- Closes the gear of a robot's last joint and carries the motor's shaft behind it. Height is scarce.
- Datum: the face toward the gear, z = 0. The motor lies toward -z.
- Head in front: bore 67, with four M3 threads on a 60 circle at 45°. The motor's can clamps the plate from behind with the same screws.
- Gear ring on z = 0: 50 outside, six M3 threads on a 44 circle, teeth at 35.5. The head centres it. The parts inside the teeth turn.
- Shaft of 4 in two ball bearings, 9 outside and 4 wide.
- The rotor is a ring with a bore of 17 that starts at z = -4.8. Its hub closes it at z = -10.8.
- A 4 mm switch passes through at radius 30, -22.5°.
- Torque on the gear ring: 19 N m peak. 30 made yearly.

To save height, the rear bearing goes inside the rotor, and the front one sits in the disc and the root of the neck. The plate is a flat disc with a neck, turned in one piece from 6061-T6 so that both bearing seats share one axis.

The neck is 13 across, which leaves 2 mm to the rotor's bore and 2 mm of wall round the bearings. It ends at z = -10.3, half a millimetre short of the rotor's hub. A 1.8 mm lip between the seats keeps the bearings apart. The seats are 9.02, for retaining compound.

The disc is 2.5 thick. Clamped between head and can, it passes the torque on by friction: four M3 at about 3000 N hold 4 × 3000 × 0.15 × 0.03 = 54 N m against 19.

The gear ring's six screws have 3.4 holes and float, because the head does the centring. A recess 37 across and 0.5 deep clears the turning parts, and a 4.5 hole lets the switch through.

The part in CadQuery (millimetres):

```python
"""Small motor plate. Its face toward the gear, the brief's z = 0, lies at z = 68 here."""

import math
import cadquery as cq

PLAY = 0.04
RETAIN = 0.02
LEAD = 0.5  # lead-in chamfer
CLEAR = {2: 2.4, 2.5: 2.9, 3: 3.4, 4: 4.5, 5: 5.5, 6: 6.6}
LINK_BOLTS = 8
HALF_STEP = 180 / LINK_BOLTS
LEG_TOP = 81.5
SMALL = dict(spline_w=4.5, spline_pcd=44, teeth_d=35.5, cup_l=6.5)
J6_CAP_SUNK = 2.5
J6_PCD = 60
J6_FLANGE_D = 67
J6_BEARING_Z = LEG_TOP - J6_CAP_SUNK
J6_BOSS_Z = J6_BEARING_Z
J6_SEAT_Z = J6_BOSS_Z - SMALL["cup_l"]
J6_PLATE_Z, J6_PLATE_T = J6_SEAT_Z - SMALL["spline_w"], 2.5
J6_CAN_Z = J6_PLATE_Z - J6_PLATE_T
J6_BALL_OD = 9
J6_BALL_B = 4
J6_NECK_D = 13
J6_NECK_Z = 57.7
HOME_D = 4
HOME_AT = (J6_PCD / 2 * math.cos(math.radians(HALF_STEP)), -J6_PCD / 2 * math.sin(math.radians(HALF_STEP)))


def outline(*corners):
    """Half section as (radius, z), from corners (diameter, z) or (diameter, z, chamfer)."""
    points, out = [cq.Vector(c[0] / 2, c[1]) for c in corners], []
    for k, corner in enumerate(corners):
        here = points[k]
        ends = [here + (points[j % len(points)] - here).normalized() * corner[2] for j in (k - 1, k + 1)] if len(corner) > 2 else [here]
        out += [(round(p.x, 4), round(p.y, 4)) for p in ends]
    return out


def small_motor_plate_profile():
    low, high, seat = J6_NECK_Z + J6_BALL_B, J6_PLATE_Z - 0.5 - J6_BALL_B, J6_BALL_OD + RETAIN
    return outline((seat, J6_NECK_Z, 0.3), (J6_NECK_D, J6_NECK_Z, 0.3), (J6_NECK_D, J6_CAN_Z), (J6_FLANGE_D - PLAY, J6_CAN_Z), (J6_FLANGE_D - PLAY, J6_PLATE_Z, LEAD),
                   (SMALL["teeth_d"] + 1.5, J6_PLATE_Z), (SMALL["teeth_d"] + 1.5, J6_PLATE_Z - 0.5), (seat, J6_PLATE_Z - 0.5, 0.3), (seat, high), (J6_BALL_OD - 1.5, high), (J6_BALL_OD - 1.5, low), (seat, low))


result = (
    cq.Workplane("XZ")
    .polyline(small_motor_plate_profile())
    .close()
    .revolve(360, (0, 0, 0), (0, 1, 0))
    .copyWorkplane(cq.Workplane("XY", origin=(0, 0, J6_PLATE_Z)))
    .polarArray(J6_PCD / 2, 45, 360, 4)
    .hole(CLEAR[3], J6_PLATE_T)
    .polarArray(SMALL["spline_pcd"] / 2, 0, 360, 6)  # the head centres the spline; these screws float
    .hole(CLEAR[3], J6_PLATE_T)
    .pushPoints([HOME_AT])
    .hole(CLEAR[HOME_D], J6_PLATE_T)
)
```
